- Screens a control board from two tuning capacitors at 13.56 MHz.
- Datum: the rear face of the circuit board that carries the capacitors, midway between their shafts. That board is 1.6 thick, upright and has an earth plane to solder to.
- Capacitors: shafts 14 left and right, 4 in diameter, pointing rearward. Live plates reach 25.5 sideways and 11.5 down; live posts end 35.2 off the board. Turning plates reach 10 up, ceramic ends 12.
- Up to 850 V peak, their rating: keep 3 from the live plates and posts, 1 from the shafts.
- On each shaft a coupling, 10 across, begins 40.2 off the board.
- The control board lies level, 27 above the shafts.
- The underside may stay open. 300 a year.

The field to stop goes upward and rearward, so a hood with a top, two sides and a rear wall is enough. Brass of 0.46 mm is far thicker than the current's depth at 13.56 MHz, solders well and folds easily. It is laser-cut flat, folded three times and tinned.

Outside it measures 58 wide, 28 high and 39 deep. The sides then stand 3.0 mm from the live plates and the rear wall 3.3 from the posts. The top is 1.5 mm over the ceramic ends and 3.5 over the turning plates. The rear wall stops 1.2 short of the couplings.

Two 8 mm holes let the shafts through with 2 mm all round.

Four tabs, 1.2 mm wide and 3 long, pass through the board and stand out 1.4 on its far side for soldering. They hold the hood and earth it on both sides, so it needs no screws near the live parts.

The part in FreeCAD (millimetres):

```python
"""Match shield. An earthed hood between the trimmers and the control board; it stands on the match board by four soldered tabs. The origin is the brief's datum; y points up and z to the rear."""

import FreeCAD as App
import Part
from FreeCAD import Vector

TRIMMER_X = 14
SHIELD_W, SHIELD_H, SHIELD_L = 58, 28, 39  # 3 from the stators
SHIELD_T, SHIELD_HOLE = 0.46, 8
SHIELD_TAB_W, SHIELD_TAB_L = 1.2, 3
SHIELD_TABS = [(side * (SHIELD_W - SHIELD_T) / 2, y) for side in (-1, 1) for y in (-3, 10)]


def folded(points, normal, thick, inside):
    """The section of a folded sheet along its middle line."""
    radius = inside + thick / 2
    ways = [(b - a).normalize() for a, b in zip(points, points[1:])]
    faces, starts, ends = [], [], []
    for shift in (-thick / 2, thick / 2):
        edges = []
        last = points[0] + normal.cross(ways[0]) * shift
        starts.append(last)
        for corner, way, turn in zip(points[1:-1], ways, ways[1:]):
            centre = corner + (turn - way) * radius
            a = corner - way * radius + normal.cross(way) * shift
            b = corner + turn * radius + normal.cross(turn) * shift
            middle = centre + (way - turn).normalize() * (a - centre).Length
            edges.append(Part.LineSegment(last, a).toShape())
            edges.append(Part.Arc(a, middle, b).toShape())
            last = b
        end = points[-1] + normal.cross(ways[-1]) * shift
        edges.append(Part.LineSegment(last, end).toShape())
        ends.append(end)
        faces.append(edges)
    outline = faces[0] + [Part.LineSegment(*ends).toShape()] + faces[1][::-1] + [Part.LineSegment(*starts).toShape()]
    return Part.Face(Part.Wire(outline))


side, top, rear = (SHIELD_W - SHIELD_T) / 2, (SHIELD_H - SHIELD_T) / 2, SHIELD_L - SHIELD_T / 2
low, bend = -SHIELD_H / 2, 2 * SHIELD_T
reach = SHIELD_W / 2 - bend

walls = folded(
    [Vector(-side, low, 0), Vector(-side, top, 0), Vector(side, top, 0), Vector(side, low, 0)],
    Vector(0, 0, 1), SHIELD_T, SHIELD_T,
).extrude(Vector(0, 0, SHIELD_L - bend))
back = folded(
    [Vector(-reach, top, 0), Vector(-reach, top, rear), Vector(-reach, low, rear)],
    Vector(1, 0, 0), SHIELD_T, SHIELD_T,
).extrude(Vector(2 * reach, 0, 0))
tabs = [
    Part.makeBox(SHIELD_T, SHIELD_TAB_W, SHIELD_TAB_L, Vector(x - SHIELD_T / 2, y - SHIELD_TAB_W / 2, -SHIELD_TAB_L))
    for x, y in SHIELD_TABS
]
holes = [
    Part.makeCylinder(SHIELD_HOLE / 2, 2 * bend, Vector(way * TRIMMER_X, 0, SHIELD_L - bend))
    for way in (-1, 1)
]
shield = walls.multiFuse([back] + tabs).cut(holes).removeSplitter()

result = shield
Part.show(result)
```
